Each fork of our 2-tonne pallet truck is raised by a shaft that turns at its heel. The part wanted is the shaft's outer bearing, welded into the fork frame.

Datum is the shaft's axis; "behind" is toward the fork tip. The bush is 25 mm bore, 30 mm outside and 20 mm long. The heel plate's front face is 38 mm behind the axis and rises from 24 mm below it to 476 mm above. The underside of the fork's top is 29 mm below the axis and starts at that face. A 12 mm rib runs along the fork, from 29 to 80 mm below. The part lies against the rib's inner face, in a space 22 mm wide. A 25 mm doubler on the heel plate's front butts against it, from 38 to 341 mm above. Keep within 50 mm in front, within 12 mm from 56 mm above the axis upward, and within 5 mm from 64 mm upward. From 198 mm upward stay at least 6 mm behind the axis. The battery and the pump stand close in front there when the forks are up.

The bush is pushed forward with 26 kN at every lift. 600 a year.

The push acts well above the fork that must resist it, so the part needs a grip on both fork and heel. I cut one plate, 20 mm thick to match the bush, from S355.

A tongue runs 197 mm under the fork's top, against the rib, and is welded to both. At the heel it is 51 mm high: 26,000 / (51 × 20) = 25 MPa in tension. Its end tapers, so the stiffness doesn't stop at one line.

The offset also tips the bearing forward. A back 25 mm deep climbs the heel plate to 341 mm above the axis, level with the doubler's top, and spreads that moment over a long weld. A large curve leads from it into the bearing's head.

Below and in front of the bush 17 mm of steel remain. Half the push on the lower section gives 13,000 / (17 × 20) = 38 MPa. The seat is bored after welding, with a chamfer at each end for pressing in the bush.

The part in build123d (millimetres):

```python
"""Heel cheek. Bears the lift shaft. Its tongue takes the bush's 26 kN into the fork, and its back stiffens the heel.
x runs toward the fork tip and y up; the shaft's axis is at (405, 104)."""

from build123d import *

HEEL = 455
HEEL_T = 12
FORK_TOP = 80
HEEL_Y = HEEL - HEEL_T
FORK_T = 5
SHAFT = (405, 104)
HEEL_CHEEK_T = 20
DOUBLER_T = 25
DOUBLER_TOP = 445
TONGUE_END = 640
LEAD_IN = 0.5


def polygon(corners):
    """A face through corners (x, y) or (x, y, radius)."""
    face = Face(Wire.make_polygon([c[:2] for c in corners]))
    for x, y, r in (c for c in corners if len(c) == 3):
        face = face.fillet_2d(r, [face.vertices().sort_by_distance((x, y, 0))[0]])
    return face if face.normal_at().Z > 0 else -face


def outline(*corners, mode=Mode.ADD):
    add(polygon(corners), mode=mode)


def bush_seat(d, length, spot=(0, 0), start=0):
    """A reamed hole along z with a lead-in at each end."""
    r, c = d / 2, LEAD_IN
    section = polygon([(0, 0), (r + c, 0), (r, c), (r, length - c), (r + c, length), (0, length)])
    add(Pos(*spot, start) * Solid.revolve(Plane.XZ * section, 360, Axis.Z), mode=Mode.SUBTRACT)


UNDER_TOP = FORK_TOP - FORK_T

y, z, back = *SHAFT, HEEL_Y - DOUBLER_T
with BuildPart() as cheek:
    with BuildSketch():
        outline((TONGUE_END, UNDER_TOP), (HEEL_Y, UNDER_TOP), (HEEL_Y, DOUBLER_TOP), (back, DOUBLER_TOP), (back, 280), (back - 10, z + 64, 60), (y - 32, z + 32, 24), (y - 32, z - 32, 20),
                (y - 8, z - 32, 6), (y + 26, 24, 20), (TONGUE_END - 110, 24), (TONGUE_END, UNDER_TOP - 12))
    extrude(amount=HEEL_CHEEK_T)
    bush_seat(30, HEEL_CHEEK_T, SHAFT)

result = cheek.part
```
